In a small indoor drone, a propeller turns round a fixed 8 mm boom and is driven by a motor standing beside it. We need the piece that ties motor to boom and holds their gears in mesh. Put the datum on the boom's axis, with x towards the motor. The gears have 66 and 16 teeth, module 0.5, so the motor's axis is at x 20.5. Its foot is 15 mm across, its bell 18 mm, with four M2 threads 3.4 mm deep on a 9 mm circle.

Below sits a bracket clamped to the boom, 11.5 mm across, with a 1.8 mm pilot hole at (4, −7). The teeth meet 18 mm above our piece and push with up to 4.8 N. The motor runs hot and has to lose heat through its foot. Four a year.

The gear mesh depends on one distance, so one piece should hold both axes. I use 6061-T6 sheet, 1.21 mm thick. It won't creep under a warm motor as a plastic would, and it carries heat away from the foot. The outline is laser-cut; the 8.03 mm boom hole and the motor's holes are drilled in one jig, which sets the 20.5 mm. Tumbling and anodising finish it.

The outline wraps three circles: 11.5 mm round the boom, 17 mm under the motor and 5.6 mm round the bracket's screw. The tooth force twists the plate by 4.8 × 18 = 86 N mm. Over about 15 mm of width that is 3 × 86 / (15 × 1.21²) = 12 MPa, which is small for this alloy.

Two of the motor's four threads are used, through 2.2 mm holes at y ±4.5. An M2 x 4 screw then reaches 2.8 mm into the 3.4 mm foot and can't bottom.

The model, in build123d:

```python
"""Motor plate. Sits on the boom and sets the gears' centre distance in metal; it also sheds the motor's heat. Its top face is z = 0."""

from build123d import *

CLAMP_BORE = 8.03
SCREW_HOLE = 2.2                                # ISO 273 fine, where an M2 screw only clamps
MODULE = 0.5
GEAR_TEETH = 66
PINION_TEETH = 16
CENTRES = MODULE * (GEAR_TEETH + PINION_TEETH) / 2
BRACKET_D = 11.5
PLATE_T = 1.21
PLATE_SCREW_AT = (4, -7)
PLATE_SCREW_HOLE = 2.4
MOTOR_D = 18
MOTOR_PCD = 9

with BuildPart() as plate:
    with BuildSketch():
        Circle(BRACKET_D / 2)
        with Locations((CENTRES, 0)):
            Circle(MOTOR_D / 2 - 0.5)
        with Locations(PLATE_SCREW_AT):
            Circle(2.8)
        make_hull()
    extrude(amount=-PLATE_T)
    Hole(CLAMP_BORE / 2)
    with Locations((CENTRES, 0)), GridLocations(0, MOTOR_PCD, 1, 2):        # two of the motor's four M2 holes on a 9 mm circle
        Hole(SCREW_HOLE / 2)
    with Locations(PLATE_SCREW_AT):
        Hole(PLATE_SCREW_HOLE / 2)

result = plate.part
```
